A toy tank has a clear window at each rear corner. It is there for looks, and no lamp stands behind it.

- It sits in a notch of a 2 mm wall. The notch is open at its lower edge (height 0), where it is 15.4 mm wide. It narrows to 15.0 mm at its top, at height 18.65 mm.
- The lower body later closes the notch up to height 6.95 mm.
- The lens goes in from below, before the body is closed.
- Small fingers must not be able to pull it out.
- It may stand at most 1 mm proud of the wall.
- It must survive knocks in a parcel and indoor play.
- 100,000 a year.

The window left in the wall is 18.65 − 6.95 = 11.7 mm high, so the lens is 15 x 11.5 mm and the narrowing notch centres it as it slides up. I mould it in polycarbonate, which is clear and doesn't crack when knocked.

A 19 mm wide flange lies behind the wall and overlaps it by nearly 2 mm on each side. A pull from outside therefore works against the flange. The flange starts 2.25 mm behind the outer face, which leaves 0.25 mm for adhesive; that holds the lens against a push.

The front stands 0.5 mm proud, with a 0.7 mm chamfer, so there is no sharp edge to pick at. Two grooves 0.4 mm deep make the plain face look like a lamp. The flange is 1.2 mm thick, and everything draws straight out of a two-plate mould.

The model, in CadQuery:

```python
"""Tail lens. The origin is the lens's middle on the wall's outer face, 12.8 above the notch's lower edge; x runs along the wall, y up, z outward."""

import cadquery as cq

WALL = 2.0
DRAFT = 1.0
LENS_BACK = -WALL - 0.25

w, h = 15, 11.5
back = LENS_BACK

glass = (
    cq.Workplane("XY", origin=(0, 0, back))
    .rect(w, h)
    .extrude(0.5 - back, taper=DRAFT)
    .faces(">Z")
    .chamfer(0.7)
)
flange = (
    cq.Workplane("XY", origin=(0, 0, back))
    .workplane(invert=True)
    .rect(w + 4, h - 1)
    .extrude(1.2, taper=DRAFT)
)
grooves = (
    cq.Workplane("XY", origin=(0, 0, 0.5))
    .workplane(invert=True)
    .pushPoints([(k * w / 4, 0) for k in (-1, 1)])
    .rect(1, h - 2.4)
    .extrude(0.4, taper=25)
)

result = glass.union(flange).cut(grooves)
```
